A brew basket slides in from the front under a coffee brewer's head and hangs by its rim on two rails, one at each side. One part number must serve both sides.

Datum: the head's flat underside and the basket's vertical axis.

- Basket rim: 172 mm wide, 2.4 mm thick, its lower face 6 mm below the head. The body under it is 150 mm across.
- The head's underside is flat out to 99.5 mm each side of the axis.
- The front panel's outer face is 91 mm ahead of the axis; the column is 105 mm behind it.
- A full basket weighs 10 N. It is pushed in many times a day, often without looking.
- Hot coffee, steam and wiping.
- 6,000 a year.

The rim needs a ledge, a side guide and something to weld to the head, and a Z section gives all three from one strip. It is 1 mm 304 for the steam and the welds. At 6,000 alike a year a small stamping tool is worthwhile.

The top flange reaches from the web out to 99.5 mm and is spot welded to the head. The web's inner face stands 88 mm from the axis, so the rim has 2 mm of side play. The lip starts at 77 mm. It clears the basket's body by 2 mm and holds 9 mm of the rim's width.

The section is 162 mm long. At each end the lip runs on as a tab that slopes down 3.5 mm, which leads the rim in. Only the front tab works, but with both the rail can be turned round for the other side. Over the tabs it is 178 mm, inside the panel.

The part in CadQuery (millimetres):

```python
"""Basket rail."""

import math

import cadquery as cq

T = 1
HALF = 101.5
RIM_Z = -6
RAIL_L, RAIL_LIP, RAIL_WEB = 162, 77, 88

lip, tip = RIM_Z - T / 2, RAIL_L / 2 + 2
web, edge = RAIL_WEB + T, HALF - 2 * T  # outer face of the web, free edge of the top flange

# bent sheet: radius T inside the bends, 2 * T outside
rail = (
    cq.Workplane("YZ")
    .moveTo(RAIL_LIP, RIM_Z - T)
    .lineTo(web - 2 * T, RIM_Z - T)
    .tangentArcPoint((web, RIM_Z + T), relative=False)
    .lineTo(web, -2 * T)
    .tangentArcPoint((web + T, -T), relative=False)
    .lineTo(edge, -T)
    .lineTo(edge, 0)
    .lineTo(RAIL_WEB + 2 * T, 0)
    .tangentArcPoint((RAIL_WEB, -2 * T), relative=False)
    .lineTo(RAIL_WEB, RIM_Z + T)
    .tangentArcPoint((RAIL_WEB - T, RIM_Z), relative=False)
    .lineTo(RAIL_LIP, RIM_Z)
    .close()
    .extrude(RAIL_L / 2, both=True)
)

# lead-in tabs, at both ends so that one rail serves both sides
slope = math.atan2(3.5, 6)
mitre = T / 2 * math.tan(slope / 2)
dx, dz = T / 2 * math.sin(slope), T / 2 * math.cos(slope)
end_x, end_z = tip + 6, lip - 3.5
tabs = (
    cq.Workplane("XZ", origin=(0, RAIL_LIP, 0))
    .polyline([
        (-end_x + dx, end_z - dz),
        (-tip + mitre, RIM_Z - T),
        (tip - mitre, RIM_Z - T),
        (end_x - dx, end_z - dz),
        (end_x + dx, end_z + dz),
        (tip + mitre, RIM_Z),
        (-tip - mitre, RIM_Z),
        (-end_x - dx, end_z + dz),
    ])
    .close()
    .extrude(-9)
    .edges("|Y").edges(">>Z[-2]").fillet(T)
    .edges("|Y").edges(">Z").fillet(2 * T)
)

result = rail.union(tabs)
```
